Enclosure for a robot's base, 400 a year, used indoors. Origin: base centre at bench level; the rear is at 90°.

- Floor: hexagon, 462 mm across flats, top at z = 7.5, sides facing 30°, 90° and so on. Two M5 screws per side, 219 mm out, ±60 mm.
- Ballast bar at the rear, 255 mm long, standing at z = 9: it has the threads for the rear side's two floor screws and for two more M5, 219 mm out, ±25 mm.
- Top at z = 133: three stations 162 mm out. At 270° an 85 mm drive passes, steadied by a ring on four M5, 103 mm circle, pushing sideways with up to 330 N. At 30° and 150°: lids, 112 mm across, 85.4 mm spigot, M3 on a 98 mm circle at 90, 210 and 330°.
- The same lids at z = 68 on the sides at 30, 150, 210 and 330°.
- Rear side, z = 68, seen from behind: USB 70 mm left (cut-out 15 × 8 mm), network 22 mm left (16.5 × 14 mm), each with two M3 28 mm apart, 8 mm lamp 25 mm right, 19 mm switch 65 mm right.

Bench space: 600 × 550 mm.

At 400 a year a moulding this large would not repay its tool, so the shell is one piece of 1.5 mm 5052 aluminium, laser-cut, folded and powder-coated. This alloy takes the 2 mm inside bends.

The deck is a hexagon, 540 mm across corners, with six walls folded down. Under each wall a tab 155 mm wide turns inward at z = 7.5, so the floor screws on from below and closes the box. The walls stop 4 mm above the bench and meet at the corners with a narrow gap, so nothing is welded.

All seven large openings are 86 mm, which gives the lids' spigots 0.3 mm all round and lets the drive through. The ring pushes along the deck, the way in which thin sheet is stiff. Such sheet is too thin for good threads, so the holes for the lids, the ring and the floor's screws are sized for clinch nuts. The rear tab gets no nuts, since the bar lies flat on it: there the floor's screws pass through the 6.4 mm holes into the bar's threads. The rear tab also has plain 5.5 mm holes at ±25 mm for screws into the bar. Each slanted wall also has two 4 × 100 mm slots.

CAD program (CadQuery, mm):

```python
"""Base shell. Deck with six walls folded down, and a tab folded in under each."""

from math import cos, radians, sin, tan
import cadquery as cq

CLEAR = {2: 2.4, 2.5: 2.9, 3: 3.4, 4: 4.5, 5: 5.5, 8: 9}
CLINCH_HOLE = {3: 4.2, 5: 6.4}
BASE_R = 270
DECK_Z = 133
WALL_Z = 4
APOTHEM = BASE_R * cos(radians(30))
SHEET, BEND_R, CORNER_GAP, RELIEF = 1.5, 2, 0.4, 2.5
BEND_OUT = BEND_R + SHEET
FLOOR_Z = 7.5
TAB_W, TAB_IN, TAB_SCREW_R, TAB_SCREW_OFF = 155, 24, 219, 60  # return tabs under the walls
BAR_Z = FLOOR_Z + SHEET
BAR_SCREWS = [(side * 25, TAB_SCREW_R) for side in (1, -1)]
SIDES, SLANTED_SIDES, REAR = (30, 90, 150, 210, 270, 330), (30, 150, 210, 330), 90
STATION_R, STATION_HOLE, COLUMN_AT, STOP_AT, SPARE_AT = 162, 86, 270, 150, 30
SIDE_Z = 68
SLOT_OFF, SLOT_W, SLOT_L, NOTCH_W, NOTCH_IN = 60, 4, 100, 16, 7
DECK_HOLE, DECK_HOLE_AT = 6, (68, 8)
COVER_PCD, COVER_ANGLES = 98, (90, 210, 330)  # flush screws
RING_PCD = 103
USB_X, RJ45_X, LAMP_X, SWITCH_X = -70, -22, 25, 65  # along the rear wall
USB_CUT, RJ45_CUT, PORT_SCREWS, LAMP_HOLE, SWITCH_HOLE = (15, 8), (16.5, 14), 28, 8.2, 19.2  # USB-A and RJ45 cut-outs


def polar(r, angle, z=0):
    return (r * cos(radians(angle)), r * sin(radians(angle)), z)


def ring_of(r, angles, centre=(0, 0)):
    return [(centre[0] + x, centre[1] + y) for x, y, _ in (polar(r, a) for a in angles)]


def pegs(d, z0, z1, spots):
    """Upright cylinders from z0 to z1, to cut as holes."""
    return cq.Workplane("XY", origin=(0, 0, z0)).pushPoints(spots).circle(d / 2).extrude(z1 - z0)


def block(x0, x1, y0, y1, z0, z1):
    return cq.Workplane("XY").box(x1 - x0, y1 - y0, z1 - z0, centered=False).translate((x0, y0, z0))


def turned(body, angle):
    return body.rotate((0, 0, 0), (0, 0, 1), angle)


def radial(r, angle, z):
    """A plane on a cylinder's side, looking outward; its y is the cylinder's axis."""
    return cq.Plane(origin=polar(r, angle, z), xDir=polar(1, angle + 90), normal=polar(1, angle))


def wall_plane(angle):
    return radial(APOTHEM, angle, SIDE_Z)


def side_length(apothem):
    return 2 * apothem * tan(radians(30))


WALL_W, FOLD_W = side_length(APOTHEM - SHEET) - CORNER_GAP, side_length(APOTHEM - BEND_OUT) - 2 * RELIEF


def cover_screws(centre=(0, 0)):
    return ring_of(COVER_PCD / 2, COVER_ANGLES, centre)


def wall_openings(angle):
    """What is cut out of a wall, about the middle of its round cover."""
    plane = wall_plane(angle)
    if angle in SLANTED_SIDES:
        return (
            cq.Workplane(plane)
            .circle(STATION_HOLE / 2)
            .extrude(-SHEET)
            .pushPoints(cover_screws())
            .circle(CLINCH_HOLE[3] / 2)
            .extrude(-SHEET)
            .pushPoints([(SLOT_OFF, -2), (-SLOT_OFF, -2)])
            .slot2D(SLOT_L, SLOT_W, 90)
            .extrude(-SHEET)
        )
    screws = [(x + side * PORT_SCREWS / 2, 0) for x in (USB_X, RJ45_X) for side in (1, -1)]
    openings = cq.Workplane(plane).pushPoints(screws).circle(CLEAR[3] / 2).extrude(-SHEET)
    for x, d in ((LAMP_X, LAMP_HOLE), (SWITCH_X, SWITCH_HOLE)):
        openings = openings.union(cq.Workplane(plane).pushPoints([(x, 0)]).circle(d / 2).extrude(-SHEET))
    for x, cut in ((USB_X, USB_CUT), (RJ45_X, RJ45_CUT)):
        port = cq.Workplane(plane).pushPoints([(x, 0)]).rect(*cut).extrude(-SHEET).edges("|Y").fillet(1)
        openings = openings.union(port)
    return openings


def deck():
    column, stop, spare = (polar(STATION_R, a) for a in (COLUMN_AT, STOP_AT, SPARE_AT))
    return (
        cq.Workplane("XY", origin=(0, 0, DECK_Z - SHEET))
        .polygon(6, 2 * (APOTHEM - BEND_OUT) / cos(radians(30)))
        .pushPoints([column, stop, spare])
        .circle(STATION_HOLE / 2)
        .pushPoints(ring_of(RING_PCD / 2, (0, 90, 180, 270), column))
        .circle(CLINCH_HOLE[5] / 2)
        .pushPoints(cover_screws(stop) + cover_screws(spare))
        .circle(CLINCH_HOLE[3] / 2)
        .pushPoints([DECK_HOLE_AT])
        .circle(DECK_HOLE / 2)
        .extrude(SHEET)
    )


def fold(centre, quarter, width, inside=BEND_R, outside=BEND_OUT):
    """A quarter bend along Y about (x, z), in the quarter of that sign."""

    def at(r, angle):
        return (
            centre[0] + quarter[0] * r * cos(radians(angle)),
            centre[1] + quarter[1] * r * sin(radians(angle)),
        )

    return (
        cq.Workplane("XZ")
        .moveTo(*at(outside, 0))
        .threePointArc(at(outside, 45), at(outside, 90))
        .lineTo(*at(inside, 90))
        .threePointArc(at(inside, 45), at(inside, 0))
        .close()
        .extrude(width / 2, both=True)
    )


inner, top, low = APOTHEM - BEND_OUT, DECK_Z - BEND_OUT, FLOOR_Z + BEND_OUT
wall = (
    fold((inner, top), (1, 1), FOLD_W)
    .union(block(APOTHEM - SHEET, APOTHEM, -WALL_W / 2, WALL_W / 2, WALL_Z, top))
    .cut(block(inner, APOTHEM, -TAB_W / 2 - RELIEF, TAB_W / 2 + RELIEF, WALL_Z, low))
    .union(fold((inner, low), (1, -1), TAB_W))
    .union(block(APOTHEM - TAB_IN, inner, -TAB_W / 2, TAB_W / 2, FLOOR_Z, FLOOR_Z + SHEET))
    .cut(pegs(CLINCH_HOLE[5], FLOOR_Z, FLOOR_Z + SHEET, [(TAB_SCREW_R, side * TAB_SCREW_OFF) for side in (1, -1)]))
)

p = deck()
for angle in SIDES:
    p = p.union(turned(wall, angle))
for angle in (*SLANTED_SIDES, REAR):
    p = p.cut(wall_openings(angle))
for y in (SLOT_OFF, -SLOT_OFF):
    notch = block(APOTHEM - NOTCH_IN, APOTHEM, y - NOTCH_W / 2, y + NOTCH_W / 2, DECK_Z - NOTCH_IN, DECK_Z)
    for angle in SLANTED_SIDES:
        p = p.cut(turned(notch, angle))
p = p.cut(pegs(CLEAR[5], FLOOR_Z, BAR_Z, BAR_SCREWS))

result = p
```
